This is the fixed rear section of the deck on a floating rover. It closes the hull, stays on when the hatch ahead of it is lifted, and carries an antenna console. One a year.

Measure x to the left from the centre line and y forward from the stern. The hull is 430 mm wide, and the hatch begins at y = 165.5. The deck lies on a foam gasket squeezed to 1.5 mm, where it stops on the heads of the M6 rivet nuts in the frame. M6 threads below are at x = ±203.5, y = 36 and 94; at x = ±100 and ±182, y = 11.5; and at x = ±9, ±120, ±150 and ±180, y = 120. The last row also clamps the suspension's height gear to a rail beneath.

The console covers x = -191 to 168, y = 22 to 88, and its round pedestal, 86 mm across at x = -131, reaches from y = 12 to 98. Its 4.2 mm screws come from below at x = -108 and 156, y = 32 and 78. Under it must pass two M20 glands, two sockets with M16 threads and two with M10. The shortest socket thread is 8 mm and also takes a 0.8 mm seal and a 2.5 mm nut.

A gasket leaks where the plate bows between screws, and here they stand up to 200 mm apart. That calls for a stiff plate, while the shortest socket leaves 8 - 0.8 - 2.5 = 4.7 mm for it. I choose 3 mm, eight times as stiff as 1.5 mm sheet.

The material is 5052-H32, which stands up well to water. It is cut by laser in one go with all its holes and then powder-coated. The plate measures 430 × 164.5 mm, which leaves a 1 mm seam to the hatch.

Sixteen 6.6 mm holes take the M6 screws. The height gear is clamped straight through to the rail, so the plate is squeezed there and not bent.

All six cable openings lie under the console. The glands go at x = 0 and 80, y = 55. The M16 sockets sit at x = ±26, y = 38, which keeps about 6 mm between their flanges and the gland nut. The M10 sockets go at x = -74 and 112.

The model, in build123d:

```python
"""Aft deck. Here y runs backward from the hull's middle: the stern is at y = 650, and the brief's y is 650 less this one. The underside is at z = 0."""

from build123d import *

WIDTH = 430
LENGTH = 1300
SKIN = 1.5
DECK_T = 3
TUBE = 20
SIDE = WIDTH / 2
FRAME_X, FRAME_Y = SIDE - SKIN - TUBE / 2, LENGTH / 2 - SKIN - TUBE / 2
AXLE_Y = 530
HATCH_Y, HATCH_GAP = 485, 1  # the seams of the deck, beside the actuators
DECK_SIDE_SCREWS = [s * y for s in (-1, 1) for y in (50, 145, 300, 440, 556, 614)]  # those at 50 keep the gasket squeezed
DECK_END_SCREWS, HATCH_END_SCREWS = [-182, -100, 100, 182], [-170, -60, 60, 170]
STAND_SCREWS, SADDLE_SCREW = (120, 150, 180), 9
PLINTH_SCREWS = [(138, -110), (138, 110)]
CONSOLE_Y = 595
CONSOLE_SCREWS = [(x, y) for x in (-108, 156) for y in (-23, 23)]
LIDAR_Y = -601
MOUNT_SCREWS = [(-48, 8), (48, 8)]
ACTUATOR_GLAND = (80, -572)  # in the fore deck: no outside lead ties the hatch down. A lead goes through its gland with bare crimp contacts, which then click into their housing.
DECK_SOCKETS = {12: [(26, 612), (-26, 612)], 8: [(112, 612), (-74, 612)]}  # inside the console: the rear actuators and the tail lamps
SOCKETS = {12: (16, 1.5, 10, 20, 9, 19), 8: (10, 0.75, 8, 13, 7, 12)}  # IEC 61076-2: thread in the deck, its pitch and length, flange, tail, nut across flats
STEPPER_GLAND = (70, 70)
SMALL_GLANDS = [*[(s * ACTUATOR_GLAND[0], ACTUATOR_GLAND[1]) for s in (1, -1)], STEPPER_GLAND]
NOSE_GLAND = (-18, 16)  # beside the depth camera's plug
LARGE_GLANDS = [(NOSE_GLAND[0], LIDAR_Y + NOSE_GLAND[1]), (0, CONSOLE_Y), (80, CONSOLE_Y)]
CLEAR = {2.9: 3.4, 3: 3.4, 4: 4.5, 4.2: 4.8, 5: 5.5, 6: 6.6, 8: 9, 10: 11}
CUT = Mode.SUBTRACT


def discs(d, points=((0, 0),), plane=Plane.XY):
    with BuildSketch(plane) as sketch:
        with Locations(*points):
            Circle(d / 2)
    return sketch.sketch


def pads(w, h, points=((0, 0),), plane=Plane.XY, r=0):
    with BuildSketch(plane) as sketch:
        with Locations(*points):
            RectangleRounded(w, h, r) if r else Rectangle(w, h)
    return sketch.sketch


ACTUATOR_RAIL_SCREWS = [s * x for s in (-1, 1) for x in (SADDLE_SCREW, *STAND_SCREWS)]
DECK_SEAM = ([(s * FRAME_X, y) for s in (-1, 1) for y in DECK_SIDE_SCREWS] + [(x, s * FRAME_Y) for s in (-1, 1) for x in DECK_END_SCREWS]
             + [(x, s * (HATCH_Y - TUBE / 2)) for s in (-1, 1) for x in HATCH_END_SCREWS])
DECK_RAIL_HOLES = [(x, s * AXLE_Y) for s in (-1, 1) for x in ACTUATOR_RAIL_SCREWS]
SHELL_SCREWS = ([(s * x, s * y) for s in (1, -1) for x, y in PLINTH_SCREWS] + [(x, CONSOLE_Y + y) for x, y in CONSOLE_SCREWS]
                + [(x, LIDAR_Y + y) for x, y in MOUNT_SCREWS])


def on_deck(end, points):
    """Those of the points that lie on the fore deck (-1), the hatch (0) or the aft deck (1)."""
    return [(x, y) for x, y in points if (y > HATCH_Y) - (y < -HATCH_Y) == end]


end = 1

length = (LENGTH - HATCH_GAP) / 2 - HATCH_Y
leads = [(12.3, SMALL_GLANDS)] if end < 0 else [(SOCKETS[size][0] + 0.2, points) for size, points in DECK_SOCKETS.items()]
with BuildPart() as deck:
    extrude(pads(WIDTH, length, [(0, end * (LENGTH - length) / 2)], r=2), DECK_T)
    for d, points in ((CLEAR[6], DECK_SEAM + DECK_RAIL_HOLES), (CLEAR[4.2], SHELL_SCREWS), (20.3, LARGE_GLANDS), *leads):
        extrude(discs(d, on_deck(end, points)), DECK_T, mode=CUT)

result = deck.part
```
